- Twenty a year, for two hinges in the little finger of a hand that people pose. The part is fixed in one wooden piece and carries the next, which turns on it from straight to 80°.
- Datum: hinge axis z; x toward the fingertip, y to the side the finger bends to.
- Piece before: a maple mortise, 8.5 mm (y) x 3.08 mm (z), running from x = -6.4 back to x = -15.1.
- Piece after: a maple ball, 11.95 mm at its smallest, with a 3.1 mm slot. The slot's flat floor lies 3.3 mm ahead of the axis and is the stop at both ends of travel.
- An M2 screw on the axis. A spring washer, 5 mm across, works at 0.35 mm height between this part and one cheek, pressing with 60 N.
- Load: aim for 20 N at the fingertip, 76 mm from the axis, pushing back or sideways.

Sideways, the tang bends at the mortise's mouth, where 20 N x 82.4 mm makes 1.65 N m. At 6.5 x 3 mm that is 169 MPa, more than beech takes, so I mill it from 6061 aluminium flat bar in two set-ups.

A disc of 5.9 mm radius stays inside the ball but for its rims. They reach 6.04 mm from the centre, 0.07 mm out of the smallest ball, and clear the piece before, which is hollowed 0.25 mm wider than the ball all round. Two flat shoulders, 3 mm wide, meet the slot's floor, one at straight and one at 80°. The nose between them is 0.15 mm lower, so the floor sweeps past it freely.

Pushed back, the shoulder carries 20 N x 76 mm / 3.4 mm = 447 N on 3 x 2.6 mm: 57 MPa, against about 54 for maple along the grain. The 20 N is narrowly missed; denting begins near 19 N.

The washer sits in a recess 5.2 mm across and 0.25 deep, which with the slot's 0.1 mm of play makes its 0.35 mm. Edges are chamfered 0.2 mm to lead into slot and mortise, and the neck is rounded at 1.1 mm.

CAD program (FreeCAD, mm):

```python
"""Little tongue."""

import math
import FreeCAD as App
import Part
from FreeCAD import Vector

bend, radius, tang, thickness, floor, shoulder = 80, 5.9, 6.5, 3, 3.3, 3
SLOT_PLAY = 0.1
TONGUE_RELIEF, TANG_END, NECK_R = 0.15, 15, 1.1
TONGUE_EDGE = 0.2  # leads the tongue into slot and mortise
PIVOT_HOLE = 2.1
WASHER_T = 0.35
WASHER_SEAT_D, WASHER_SEAT = 5.2, WASHER_T - SLOT_PLAY


def turned(x, y):
    return App.Rotation(Vector(0, 0, 1), bend).multVec(Vector(x, y, 0))


def arc(start, end, centre=Vector(0, 0, 0)):
    """The shorter arc from start to end around centre."""
    a, b = start - centre, end - centre
    middle = centre + (a + b).normalize() * a.Length
    return Part.Arc(start, middle, end).toShape()


def lines(*points):
    return Part.makePolygon(list(points)).Edges


reach, half = math.sqrt(radius**2 - floor**2), tang / 2
nose = floor - TONGUE_RELIEF

# neck fillets, tangent to the round head and to the tang
neck_y = half + NECK_R
neck_x = -math.sqrt((radius + NECK_R)**2 - neck_y**2)
upper, lower = Vector(neck_x, neck_y, 0), Vector(neck_x, -neck_y, 0)
upper_head = upper * (radius / (radius + NECK_R))
lower_head = lower * (radius / (radius + NECK_R))
upper_tang, lower_tang = Vector(neck_x, half, 0), Vector(neck_x, -half, 0)

start = Vector(floor, -reach, 0)
edges = lines(start, Vector(floor, shoulder - reach, 0), Vector(nose, 0, 0))
edges.append(arc(Vector(nose, 0, 0), turned(nose, 0)))
edges += lines(turned(nose, 0), turned(floor, reach - shoulder), turned(floor, reach))
edges.append(arc(turned(floor, reach), upper_head))
edges.append(arc(upper_head, upper_tang, upper))
edges += lines(upper_tang, Vector(-TANG_END, half, 0), Vector(-TANG_END, -half, 0), lower_tang)
edges.append(arc(lower_tang, lower_head, lower))
edges.append(arc(lower_head, start))

outline = Part.Face(Part.Wire(edges))
outline.translate(Vector(0, 0, -thickness / 2))
leaf = outline.extrude(Vector(0, 0, thickness))

rims = [e for e in leaf.Edges if abs(e.CenterOfMass.z) > thickness / 2 - 0.001]
leaf = leaf.makeChamfer(TONGUE_EDGE, rims)

hole = Part.makeCylinder(PIVOT_HOLE / 2, 2 * thickness, Vector(0, 0, -thickness))
seat = Part.makeCylinder(WASHER_SEAT_D / 2, thickness, Vector(0, 0, thickness / 2 - WASHER_SEAT))
leaf = leaf.cut(hole).cut(seat)

result = leaf
Part.show(result)
```
